Feet are wanted for the legs of a 3.2 kg drone that lands on wet sand, boat decks and rock: four each, 12,000 a year.

The leg's end is the datum. It is 14.1 mm deep in the outward direction and 13.2 wide, with its two outboard edges rounded 4.6 mm and the inboard ones nearly square. The leg is straight and closed all round over its last 16.5 mm and leans 9.5 degrees out from upright, so the foot meets the ground at that angle.

A hard landing presses with 100 N and drags with 50 N. The foot must not slide on a wet deck, and it must stay on in surf, yet an angler should be able to replace one by hand on the beach. Expect sun and salt all its life.

A push-on boot needs no tool and no fastener to rust. EPDM stands sun and salt water, and it is moulded in one piece.

The socket copies the leg's end, 16.5 mm deep but 0.35 mm smaller on every side. The rubber stretches by 0.7 / 13.4, about 5 per cent, and grips along the whole depth. One pair of its corners is rounded to suit the leg, so the boot fits snugly only one way round, though the rubber can be forced on the other way.

The wall is about 2.5 mm at the mouth and 2.1 at the bottom, thin enough to stretch by hand. At the two inboard corners, nearly square within and round without, it thins to 1.6 and 1.1 mm. Even if these two corners alone took the 50 N drag, over about 45 mm², the pull would be 1.1 MPa, and EPDM bears several times that. The sole is 2.6 mm, to take the wear and soften the landing. Seven round studs of 1.5 mm radius stand 1.2 mm out of it. They bite into sand and let water escape on a deck, and with one in the middle and six round it, some touch even though the foot lands tilted. The outside tapers 1.5 degrees to leave the mould.

The model, in build123d:

```python
"""Foot. Origin in the middle of the leg's end, x outward."""

import math
from build123d import *

LEG_HALF = 7.8
LEG_DRAFT = 0.9
LEG_LEAN = 9.5
LEG_SHOULDER = (62.8, 119.5)
LEG_KNEE = (50.5, 107.5)
LEG_LENGTH = 105.7
FOOT_DEEP, FOOT_WALL, FOOT_SOLE, FOOT_GRIP, STUD_R = 16.5, 2.2, 2.6, 0.35, 1.5


def tan(angle):
    return math.tan(math.radians(angle))


def polar(r, angle):
    return Vector(r * math.cos(math.radians(angle)), r * math.sin(math.radians(angle)))


def rounded_block(width, length, radius, z0, z1, draft=0.0, at=(0, 0)):
    """A block with round corners, of that size at z0, leaning in by draft toward z1."""
    less = abs(z1 - z0) * tan(draft)
    with BuildPart() as block:
        with BuildSketch(Plane((*at, z0))):
            RectangleRounded(width, length, radius)
        if draft:
            with BuildSketch(Plane((*at, z1))):
                RectangleRounded(width - 2 * less, length - 2 * less, radius - less)
            loft(ruled=True)
        else:
            extrude(amount=z1 - z0)
    return block.part


LEG_DOWN = polar(1, LEG_LEAN - 90)
LEG_OUT = polar(1, LEG_LEAN)
LEG_DEEP = (Vector(LEG_SHOULDER) - Vector(LEG_KNEE)).dot(LEG_OUT)
LEG_END = Vector(LEG_KNEE) + LEG_DOWN * LEG_LENGTH
FOOT_HALF = LEG_HALF - (LEG_END.X + LEG_DEEP / 2) * tan(LEG_DRAFT)

with BuildPart() as foot:
    add(rounded_block(LEG_DEEP + 2 * FOOT_WALL, 2 * (FOOT_HALF + FOOT_WALL), 5.5, FOOT_DEEP, -FOOT_SOLE, 1.5))
    fillet(foot.edges().group_by(Axis.Z)[0], 1.8)
    with Locations((0, 0, 0.3 - FOOT_SOLE)):
        with PolarLocations(4.7, 6, 30):
            Sphere(STUD_R, rotation=(90, 0, 0))
        Sphere(STUD_R, rotation=(90, 0, 0))
    with BuildSketch() as socket:
        Rectangle(LEG_DEEP - 2 * FOOT_GRIP, 2 * (FOOT_HALF - FOOT_GRIP))
        fillet(socket.vertices().group_by(Axis.X)[-1], 4.6 - FOOT_GRIP)
        fillet(socket.vertices().group_by(Axis.X)[0], 0.6)
    extrude(amount=FOOT_DEEP, mode=Mode.SUBTRACT)

result = foot.part
```
